Each half of the robot rocks about a cross axle and must stop at 7° either way. A fixed steel pin, 16 across, stands parallel to the axle, 190 from it and level with it at rest. Design what the pin runs against.

- It belongs on the half's inner wall, 4 mm sheet of aluminium 5052, whose face is 35 from the machine's mid-plane.
- The pin's tip reaches 32.5 from that plane, with a 1.6 chamfer.
- The block that holds the pin ends at 20.
- Worst load: someone jacks the laden machine up by one wheel. That puts half its weight, 2.11 kN, at 580 from the axle.

It lives outdoors, among mud and grit. 40 a year.

Jacking puts 2,110 × 580 / 190 = 6.4 kN on the pin, too much for a slot in 4 mm sheet that the pin doesn't even reach. So I weld a thick plate to the wall. Of the 15 mm between wall and block it takes 10, which leaves 5 to the block.

The slot is an arc of 190 radius and 18 wide, so the pin has 1 mm of play each side, which leaves room for grit. Its centre line runs 6.7° each way. With that play, the pin meets the end at 7°.

The pin bears on 5.9 mm of its full diameter: 6,400 / (16 × 5.9) = 68 MPa. The welds anneal the plate as far in as the slot's ends, and 5052 then yields at about 65 MPa in tension. Under a pin it stands at least 1.6 times that, some 100 MPa, so it holds. Nearly 17 mm of metal lies beyond each slot end. The plate is 50 by 96 and laser-cut, and it is of the wall's alloy, so that the two weld well.

The part in FreeCAD (millimetres):

```python
"""Rocker stop plate. The origin is on the axle's centre line, in one face of the plate; y is up and z runs along the axle."""

import math
import FreeCAD as App
import Part
from FreeCAD import Vector

ROCK = 7
ROCK_PIN_X = -190
ROCK_PIN_D = 16
STOP_PLATE_T = 10


def polar(radius, angle):
    a = math.radians(angle)
    return Vector(radius * math.cos(a), radius * math.sin(a), 0)


def arc_slot(radius, start, sweep, width):
    end = start + sweep
    middle = start + sweep / 2
    inner = radius - width / 2
    outer = radius + width / 2
    arcs = [
        Part.Arc(polar(outer, start), polar(outer, middle), polar(outer, end)),
        Part.Arc(polar(outer, end), polar(radius, end) + polar(width / 2, end + 90), polar(inner, end)),
        Part.Arc(polar(inner, end), polar(inner, middle), polar(inner, start)),
        Part.Arc(polar(inner, start), polar(radius, start) + polar(width / 2, start - 90), polar(outer, start)),
    ]
    return Part.Face(Part.Wire([arc.toShape() for arc in arcs]))


def make_rocker_stop_plate():
    sweep = ROCK - math.degrees(1 / -ROCK_PIN_X)
    # the ends of its slot take the weight of a lifted corner
    plate = Part.makeBox(50, 96, STOP_PLATE_T, Vector(ROCK_PIN_X - 25, -48, 0))
    corners = [e for e in plate.Edges if e.BoundBox.ZLength > STOP_PLATE_T / 2]
    plate = plate.makeFillet(10, corners)
    slot = arc_slot(-ROCK_PIN_X, 180 - sweep, 2 * sweep, ROCK_PIN_D + 2)
    return plate.cut(slot.extrude(Vector(0, 0, STOP_PLATE_T)))


result = make_rocker_stop_plate()
Part.show(result)
```
